Needed: the turning face of a robot joint drive, 100 a year, five to a robot. It closes the gearbox and carries the next limb.

Datum: the face against the limb, z = 0, with z into the drive.
- Limb: 22 mm pilot bore. Eight places on a 37 mm circle: two opposite ones hold 6 mm dowels, six take M6 screws, which run through into the gear carrier.
- Shaft seal: 60 mm lip, z = 1.5 to 6.5, grease behind it.
- Output bearing: inner ring 50 mm bore, 13 wide, from z = 7. The steel carrier fills its bore from z = 10 and has a shoulder behind the ring.
- The ring must end up clamped.
- A 3 mm sensor rod is bonded in on the axis.
- Peak torque 317 Nm; up to 121 rpm, to and fro.
- Road dust and splashes outside.

The seal and the bearing must run true to each other, so I turn the 60 mm seal track and the 50 mm journal in one chucking. The face and the 22 mm pilot, 2 mm high, follow; the holes are drilled in a jig, and the two for the dowels are then reamed to 5.98 mm, a press fit.

The journal stops 0.15 mm short of the carrier. The six screws therefore close on the bearing's inner ring, between this flange's shoulder and the carrier's, and not metal to metal.

Torque goes from carrier to limb through the two steel dowels, 317 / 0.037 = 8.6 kN each. They pass straight through the flange, so it can be aluminium. I take 7075-T6 for the screw clamping and hard-anodise the seal track, since a seal lip would wear a groove in bare aluminium. The rest is masked: a coat 0.05 mm thick adds about 0.05 mm to a diameter and takes as much from a hole, so the pilot would grow to 22.02 mm and no longer enter the limb, the rod's bore would close to 2.98 mm, and the journal would overstretch the bearing's ring. The 6.6 mm screw holes leave 3.2 mm of wall to the journal. A 3.03 mm bore takes the sensor rod.

The part in CadQuery (millimetres):

```python
"""Medium output flange."""

import math
import cadquery as cq

CLEARANCE = {2: 2.4, 2.5: 2.9, 3: 3.4, 4: 4.5, 5: 5.5, 6: 6.6}
SLIP = 0.03
PRESS = 0.02
LEAD_IN = 0.5

JOURNAL, PILOT_H = 3, 2  # flange in its bearing; pilot in the link
CLAMP_GAP = 0.15  # flange stops short by the gap, so that its screws pinch the output bearing's rings
ROD_D = 3

main_bore = 50
seal_bore, seal_width = 60, 5
pilot = 22
output_m, output_circle, output_count = 6, 37, 8
dowel_step = 4  # dowels at every how many places

bearing_z = seal_width + 2
carrier_z = bearing_z + JOURNAL

angles = [math.radians((k + 0.5) * 360 / output_count) for k in range(output_count)]
places = [(output_circle / 2 * math.cos(a), output_circle / 2 * math.sin(a)) for a in angles]
dowel_places = places[::dowel_step]
screw_places = [p for k, p in enumerate(places) if k % dowel_step]

pilot_boss = (
    cq.Workplane("XY")
    .circle((pilot - SLIP) / 2)
    .extrude(-PILOT_H)
    .faces("<Z").edges().chamfer(LEAD_IN)
)
journal = (
    cq.Workplane("XY", origin=(0, 0, bearing_z))
    .circle((main_bore + PRESS) / 2)
    .extrude(JOURNAL - CLAMP_GAP)
    .faces(">Z").edges().chamfer(0.3)
)

result = (
    cq.Workplane("XY")
    .circle(seal_bore / 2)
    .extrude(bearing_z)
    .edges("%CIRCLE").chamfer(LEAD_IN)
    .union(pilot_boss)
    .union(journal)
    .faces(">Z").workplane(origin=(0, 0, 0))
    .hole(ROD_D + SLIP)
    .faces(">Z").workplane(origin=(0, 0, 0))
    .pushPoints(dowel_places)
    .hole(output_m - PRESS)
    .faces(">Z").workplane(origin=(0, 0, 0))
    .pushPoints(screw_places)
    .hole(CLEARANCE[output_m])
)
```
